Behind the saw's bridge run two steel channels: a duct for fixed cables and a tray in which a cable chain rolls. Four arms, 1200 mm apart, carry both. Please design the arm.

Measure from the upper rear edge of the bridge's box beam, which is 400 mm high with 24 mm corner radii. The undersides of both channels lie 22 mm above the beam's top. Each is 190 mm wide; the duct is centred 110 mm behind the beam's rear face, the tray 330 mm.

Per arm, expect about 100 N from the duct and 150 N from tray, chain and cables. The bridge starts and stops with them at about 1 m/s². Spray reaches this side. Yearly need: 240.

A single plate on edge is enough here. I cut it by laser from 8 mm S235 and weld it to the beam and under both channels. It is then painted together with them, against the spray.

The top edge is straight and 425 mm long, so it ends flush with the tray's outer side and supports both channels at one height. The plate tapers from 180 mm at the beam to 40 mm at the tip, following the bending moment.

The channels sit above the beam, so part of the root stands clear of it. Below the beam's corner radius 134 mm still lies on the flat face for welding. There the load bends it to (100 x 110 + 150 x 330) / (8 x 134² / 6) = 2.5 MPa. That leaves ample reserve for someone leaning on the tray. Sideways a lone plate is limp, but the two channels tie all four together.

The part in CadQuery (millimetres):

```python
"""X tray arm. The origin lies in the plane of the beam's rear face, 22 mm above the beam's top, level with the channels' undersides; x points to the rear, y up."""

import cadquery as cq

BRIDGE = (300, 400, 12, 24)  # section: width, height, wall, radius
BRIDGE_FRONT = -25
TRAY = (190, 40, 3)  # channel: width, height, thickness
X_CHAIN_Y = 605
X_TRAY_ARM_L = X_CHAIN_Y + TRAY[0] / 2 - BRIDGE_FRONT - BRIDGE[0]

arm = (
    cq.Workplane("XY")
    .polyline([(0, 0), (0, -180), (X_TRAY_ARM_L, -40), (X_TRAY_ARM_L, 0)])
    .close()
    .extrude(4, both=True)
)

result = arm
```
